Inside a pipette's handle, one frame must hold the drive and carry the removable head. Heights are from its lower end, where an M18 × 1 collar engages for 7.5 mm; y is positive to the rear. A nut 10.9 mm across, with lugs 1.8 mm wide front and rear, moves 23.5 mm and must not turn; the 3.5 mm high lugs start at 12.5. A bearing, 11 × 5 mm, sits at 43.5 and takes 107 N both ways. A motor, 12 × 10 mm, starts at 59.5 and twists with 60 N mm. A cover closes the front, held by screws at x = ±8.5, height 53. A board lies at y = -7.6, with screws at x = ±8.5, height 78. A push encoder with a 7 mm bush seats at 107.8. At the rear, a cell 20 mm wide and 6 mm thick lies on a 0.5 mm pad that starts at y = 6.7; the cell takes up heights 57 to 88.5, but its lowest 4.5 mm is only a protection board, 3.6 mm thick, that starts at y = 8.4. A flag on the nut's rear lug runs through a sensor, 6.4 × 4.2 mm, that seats at y = 7, height 36.5. The eject key's 5.5 mm stem passes through the rear wall at height 95. The handle's floor, 1.5 mm thick with a 15.1 mm hole, lies at 8.5; its screws at x = ±9.6, height 39.5, must resist the collar's 300 N mm. The room is 19.8 mm wide at the foot and 22.4 mm at those screws. 5,000 a year.

Many seats must line up on one axis, so one moulding holds them all. PBT with 30% glass is stiff, keeps its size and needn't bear steam.

The drive is laid in from the front, so the piece is a rear half with half seats for bearing and motor. Below the bearing it reaches 3.5 mm past the middle and becomes a channel, open 11.4 mm for the 10.9 mm nut. So below the bearing this piece alone carries the head's load. The nose reaches 6.5 mm forward to give the collar more thread.

A slot 2.1 mm wide and 27 mm long guides the rear lug and ends its travel both ways. A 15 mm waist above the thread takes the handle's floor.

Forked wings under the handle's screws carry the collar's torque: 300 N mm over 19.2 mm is 16 N each. Posts support the board. Above the motor, a spine at the rear carries a 1.4 mm panel, slotted from the front for the encoder.

CAD program (FreeCAD, mm):

```python
"""Chassis. Heights here are from the tips' ends, so its lower end, the brief's zero, is at z = 135.5."""

import math
import FreeCAD as App
import Part
from FreeCAD import Vector

DRAFT = 1
FILL, BLOW_OUT, EJECT = 17, 2.5, 4  # piston travel: 334 uL above home, blow-out and ejection below it
DOWN = BLOW_OUT + EJECT
PILOT = 1.8
CLEAR = 2.4
NOSE_D = 18
NOSE_Z = 135.5
WAIST_D = 15
FLANGE_D = 19
FLANGE_Z = 145.5
HANDLE_Z0 = 144
SHELL_SCREWS = [(x, z) for x in (-9.6, 9.6) for z in (175, 241)]  # the lower two also clamp the chassis's wings
LUG_T = 2
EJECT_KEY_Z = 230.5
CASE_HALF, CASE_Y, CASE_BORE, CASE_Z0, COVER_Z1, CASE_Z1 = 7.3, 7.6, 11.4, 148, 205.6, 233
CHEEK_Y, CHEEK_Z, NOSE_Y = 3.5, 177, 6.5  # under the bearing the chassis reaches past the parting
BEARING_Z = 179
BEARING_D = 11
BEARING_W = 5
LUG_W = 1.8
LUG_H = 3.5
MOTOR_Z = 195
MOTOR_W = 12
MOTOR_H = 10
POST_X, COVER_SCREW_Z, BOARD_SCREW_Z, PROP_Z = 8.5, 188.5, 213.5, 229.4
CELL_Y = 6.7
CELL_Z = 192.5
SENSOR_Y, SENSOR_Z = 7, 172  # the flag's end meets the beam at home
ENCODER_Z = 243.3
PANEL_T = 1.4
ENCODER_BUSH = 7


def revolved(*points):
    """A body of revolution about Z from (radius, height) corners."""
    corners = [Vector(r, 0, z) for r, z in points]
    section = Part.Face(Part.makePolygon(corners + corners[:1]))
    return section.revolve(Vector(0, 0, 0), Vector(0, 0, 1), 360)


def peg(start, end, d0, d1=None):
    """A round boss or hole from start to end, tapering from d0 to d1."""
    start = Vector(*start)
    way = Vector(*end) - start
    if d1:
        return Part.makeCone(d0 / 2, d1 / 2, way.Length, start, way)
    return Part.makeCylinder(d0 / 2, way.Length, start, way)


def rib(x, z, width, height, y0, y1, draft=DRAFT):
    """A block that is width x height at depth y0 and narrows toward y1."""
    w, h = width / 2, height / 2
    inset = abs(y1 - y0) * math.tan(math.radians(draft))
    (ya, a), (yb, b) = sorted([(y0, 0), (y1, inset)])
    return Part.makeWedge(x - w + a, ya, z - h + a, z - h + b, x - w + b,
                          x + w - a, yb, z + h - a, z + h - b, x + w - b)


def drive_case(side, top):
    """What chassis and cover share: the nose, the nut's bore and slot, the bearing's seat and the motor's pocket."""
    r, seat, lip = CASE_BORE / 2, BEARING_D / 2, BEARING_D / 2 - 0.7
    b0, b1, nose, waist, shoulder = BEARING_Z - 0.1, BEARING_Z + BEARING_W, NOSE_D / 2, WAIST_D / 2, HANDLE_Z0 - 0.05
    corners = [(-CASE_HALF, 0), (CASE_HALF, 0), (CASE_HALF - 0.13, side * CASE_Y), (0.13 - CASE_HALF, side * CASE_Y), (-CASE_HALF, 0)]
    section = Part.Face(Part.makePolygon([Vector(x, y, CASE_Z0) for x, y in corners]))
    case = section.extrude(Vector(0, 0, top - CASE_Z0))
    case = case.makeFillet(3, [e for e in case.Edges if e.BoundBox.ZLength > 1 and abs(e.CenterOfMass.y) > 1])
    foot = revolved((0, NOSE_Z), (nose - 0.6, NOSE_Z), (nose, NOSE_Z + 0.6), (nose, shoulder), (waist, shoulder), (waist, FLANGE_Z), (FLANGE_D / 2, FLANGE_Z), (FLANGE_D / 2, CASE_Z0), (0, CASE_Z0))
    case = case.fuse(foot.common(rib(0, FLANGE_Z, 30, 30, 0, side * 15, 0))).removeSplitter()
    for x in (-POST_X, POST_X):
        start, end = (x, 0, COVER_SCREW_Z), (x, side * CASE_Y, COVER_SCREW_Z)
        case = case.fuse(peg(start, end, 5, 4.8)).removeSplitter()
        case = case.cut(peg(start, end, *((PILOT + 0.05, PILOT - 0.1) if side > 0 else (CLEAR + 0.1, CLEAR - 0.05))))
    case = case.cut(revolved((0, NOSE_Z), (r, NOSE_Z), (r, b0 - 1.4), (lip, b0 - 1.4), (lip, b0), (seat, b0), (seat, b1), (lip, b1), (lip, b1 + 1.4), (r, b1 + 1.4), (r, MOTOR_Z), (0, MOTOR_Z)))
    case = case.cut(rib(0, (MOTOR_Z + top) / 2, MOTOR_W + 0.3, top - MOTOR_Z + 0.4, 0, side * (MOTOR_H / 2 + 0.1), 0.6))  # the motor floats on the screw
    case = case.cut(rib(0, CASE_Z0 + (DOWN + FILL + LUG_H) / 2, LUG_W + 0.3, DOWN + FILL + LUG_H, side * 4, side * 11, 0))
    return case.removeSplitter()


def cheeks():
    """The chassis's share of the front half. It makes the chassis a channel that carries the head alone, open just enough for the nut to go in."""
    return rib(0, NOSE_Z, 30, 2 * (CHEEK_Z - NOSE_Z), 0, -CHEEK_Y, 0.6)


plate = ENCODER_Z + PANEL_T / 2
chassis = drive_case(1, CASE_Z1)
nose = rib(0, NOSE_Z, 30, 2 * (HANDLE_Z0 - 0.05 - NOSE_Z), 0, -NOSE_Y, 0)
front = drive_case(-1, COVER_Z1).common(cheeks().fuse(nose)).cut(rib(0, CASE_Z0, CASE_BORE, 80, 0, -10, -0.6))
chassis = chassis.fuse(front).removeSplitter()
chassis = chassis.fuse(rib(0, (CASE_Z1 + plate) / 2, 11, plate - CASE_Z1, 6.2, CASE_Y, 0)).removeSplitter()  # spine
chassis = chassis.fuse([rib(0, plate, 13.6, PANEL_T, 0, y, 0.6) for y in (-5, CASE_Y)]).removeSplitter()  # the encoder's panel
chassis = chassis.cut([peg((0, 0, plate - 1), (0, 0, plate + 1), ENCODER_BUSH + 0.2), rib(0, plate, ENCODER_BUSH + 0.5, 4, -8, 0)])
chassis = chassis.cut(rib(0, CELL_Z + 18, 20, 30, CASE_Y + 1, CELL_Y))  # the cell lies 1 mm clear of the shell, and has room to swell
for x, z in SHELL_SCREWS[::2]:  # forked wings between the shells' bosses take the collar's torque
    chassis = chassis.fuse(rib(math.copysign(CASE_HALF + 1.6, x), z, 3.6, 5.6, 0, LUG_T)).removeSplitter()
    chassis = chassis.cut([peg((x, 0, z), (x, LUG_T, z), CLEAR), rib(math.copysign(abs(x) + 1, x), z, 2, CLEAR, 0, LUG_T, 0)])
for s in (-1, 1):
    for x, z, d in ((s * POST_X, BOARD_SCREW_Z, 4.8), (s * 8, PROP_Z - 0.4, 3.4)):  # posts under the board
        chassis = chassis.fuse([peg((x, 0, z), (x, y, z), d, d - 0.16) for y in (-CASE_Y, 3)]).removeSplitter()
    chassis = chassis.cut(peg((s * POST_X, -CASE_Y, BOARD_SCREW_Z), (s * POST_X, 1.5, BOARD_SCREW_Z), PILOT + 0.05, PILOT - 0.15))
chassis = chassis.cut([peg((0, 0, EJECT_KEY_Z), (0, 9, EJECT_KEY_Z), 6), rib(0, SENSOR_Z, 6.6, 4.4, SENSOR_Y, 9, 0)])  # for the eject key and the sensor

result = chassis.removeSplitter()
Part.show(result)
```
